A robot's base has a cable room with a window in its rear wall, and a steel panel with the sockets closes it. We need the seal between them, good for IP54 in coolant mist.

All sizes count from the window's centre. The window is 280 wide and 160 high with 20 mm corner radii. The panel is flat, 4 mm thick, 328 by 217 mm, with 6 mm corners. Six M6 screws hold it, at ±152 by ±94 and at 0 by ±94. The wall's face is milled flat and is larger than the panel. The panel comes off for service, and the seal should survive that. Yearly need: 400.

Both faces are flat and only screws hold the panel down, so the seal has to be soft enough to close under a panel that bows a little between them. A flat gasket of 1 mm NBR resists coolant and oil. It is cut from sheet, and needs no groove in the casting.

With only the six screws named above, though, it doesn't close all round, and the seal misses IP54. To squeeze the rubber by 0.15 mm takes about 0.75 MPa, or 18 N per mm along the sides. Over 188 mm that would bow a 50 mm wide strip of the panel by about 1 mm, so the rubber is left loose midway. The gasket therefore has holes for six more M6 screws, at ±152 by 0 and at ±76 by ±94. At the same places, six more 7 mm holes are asked of the panel's designer, and six more M6 threads, like the first six, of the wall's. The screws are then at most 94 mm apart, the bow falls to about 0.07 mm, and the rubber stays squeezed between them.

It covers the full face: outside like the panel, inside like the window. This leaves a frame 24 mm wide at the sides and 28.5 at top and bottom. The screws pass through the frame, which holds it in place while the panel is offered up. A narrow strip inside the screws would have only about 8 mm at the sides and nothing to locate it.

The twelve holes are 7 mm, so that the rubber doesn't catch on the M6 threads. Tightened, the gasket goes down to about 0.85 mm at the screws.

The part in build123d (millimetres):

```python
"""Panel gasket."""

from build123d import *

def corners(x, y):
    return [(x, y), (-x, y), (-x, -y), (x, -y)]


CLEAR = {3: 3.4, 4: 4.5, 5: 5.5, 6: 6.6, 8: 9, 10: 11, 12: 13.5, 16: 17.5}
GASKET_T = 1


def machine(features):
    """Cuts the features from the part that is being built."""
    add([solid for feature in features for solid in feature.solids()], mode=Mode.SUBTRACT)


BASE_PARTING = 20
BOX_HALF = 168
BOX_TOP = 243
WINDOW = (280, 160)  # in the box's rear face
PANEL_SCREWS = [*corners(152, 94), (0, 94), (0, -94), *corners(76, 94), (152, 0), (-152, 0)]  # at most 94 apart, so that the panel keeps the rubber squeezed
PANEL = (2 * BOX_HALF - 8, BOX_TOP - BASE_PARTING - 6)


def pierce(points, d):
    """Round holes in the sketch that is being drawn."""
    add([Face(Wire.make_circle(d / 2)).moved(Pos(*point)) for point in points], mode=Mode.SUBTRACT)


def panel_gasket_flat():
    with BuildSketch() as flat:
        RectangleRounded(*PANEL, 6)
        RectangleRounded(*WINDOW, 20, mode=Mode.SUBTRACT)
        pierce(PANEL_SCREWS, CLEAR[6] + 0.4)
    return flat.sketch


sketch = panel_gasket_flat()
thickness = GASKET_T
features = ()

with BuildPart() as piece:
    extrude(sketch, amount=thickness)
    if features:
        machine(features)

result = piece.part
```
